Where a robot arm rises out of a black cabinet panel, styling wants a pale line drawn round it. The panel has a 166 mm round opening there, centred on the arm. Its surface is curved across the slope, like a cylinder of 1,093.5 mm radius. Downhill it also starts to round off, 85 mm from the centre, with a radius of 66 mm.

Inside the line lies a separate black closing collar, 181 mm across and 1.5 mm thick. It must lift out whenever the arm is removed, while the line stays put. The black surface is free out to 140 mm from the centre. No fixings may show, and the line carries no load beyond wiping and stray massage oil. One per cabinet, 200 a year, so please avoid tooling.

At 200 a year without tooling, a flat ring cut from sheet is the obvious start. I choose opal acrylic, 2 mm thick: it is pale right through, needs no paint, and the laser leaves its edge polished.

The bore is 182 mm, which gives the 181 mm collar 0.5 mm all round to lift out. The outside is 200 mm, so the line is 9 mm wide, with 8 mm between its bore and the opening's edge.

The panel falls away by 100² / (2 × 1,093.5) = 4.6 mm at the ring's sides. A flat ring taped down would keep pulling at its bond, so the ring is bent hot to that curve. Downhill, where the panel rounds off, I accept that the ring's rim stands about 1.7 mm clear of it. Thin tape then holds it without visible fixings. At 2 mm it stands 0.5 mm above the collar and hides the collar's edge.

CAD program (CadQuery, mm):

```python
"""Trim ring."""

import cadquery as cq

SEAM_Y = 162
CROWN = 12  # how far the panel's curve falls away, SEAM_Y to each side of its middle
RING_D = 200
RING_W = 9
RING_T = 2

TAPE = 0.05  # under the ring and the collar
CROWN_R = SEAM_Y ** 2 / (2 * CROWN) + TAPE
outer = RING_D
bore = RING_D - 2 * RING_W
thick = RING_T

ring = (
    cq.Workplane("XY", origin=(0, 0, -30))
    .circle(outer / 2)
    .circle(bore / 2)
    .extrude(40)
)

strip = (
    cq.Workplane("YZ", origin=(-outer, 0, TAPE - CROWN_R))
    .circle(CROWN_R + thick)
    .circle(CROWN_R)
    .extrude(2 * outer)
    .intersect(ring)
)

result = strip
```
